Dust and damp must stay out of a vacuum pump's inlet while the pump stands idle.

- The inlet is an upright metal nipple, 20 mm outside, tapered by 1 mm a side over its last 3 mm. It has shallow hose grooves 8, 15 and 22 mm from the end.
- At least 35 mm of the nipple is free.
- The cap goes on and comes off by hand, often with oily fingers, and stays on when the pump is carried.
- It may touch mineral oil.
- One goes with each pump, 3,000 a year.

A stretched rubber cap needs no thread or clip, and NBR stands the oil. It is compression moulded over a core, and the rubber gives enough to be pulled off it.

The bore is 19.6 mm, so it grips the 20 mm nipple with 0.4 mm of stretch. It reaches 20 mm down, past two of the hose grooves, and its mouth opens to 21 mm to start easily. Inside, the end narrows like the nipple's own taper.

The wall is a little under 2 mm and the top 2 mm thick. At the mouth the outside flares to 26 mm, which gives oily fingers an edge to pull on. The top edge is rounded by 5 mm, which leaves 1.1 mm of rubber at the inner corner.

The part in FreeCAD (millimetres):

```python
"""Inlet cap."""

import FreeCAD as App
import Part
from FreeCAD import Vector

BALLAST = (-95, -22)
INLET = (-25, 21)
NECK_D = {BALLAST: 12, INLET: 20}


def half_section(points):
    """The face between the z axis and an outline of (r, z)."""
    ends = [(0, z) for r, z in (points[-1], points[0]) if r]
    outline = [Vector(r, 0, z) for r, z in [*points, *ends]]
    return Part.Face(Part.makePolygon(outline + outline[:1]))


NIPPLE_R = NECK_D[INLET] / 2

cap = half_section([(13, -20), (13, -17), (11.7, -13), (11.5, 2)]).revolve(Vector(0, 0, 0), Vector(0, 0, 1), 360)
top_edge = [e for e in cap.Edges if isinstance(e.Curve, Part.Circle) and abs(e.CenterOfMass.z - 2) < 0.01]
cap = cap.makeFillet(5, top_edge)
bore = half_section([(NIPPLE_R + 0.5, -20), (NIPPLE_R - 0.2, -18), (NIPPLE_R - 0.2, -3), (NIPPLE_R - 1, 0)])
cap = cap.cut(bore.revolve(Vector(0, 0, 0), Vector(0, 0, 1), 360))

result = cap
Part.show(result)
```
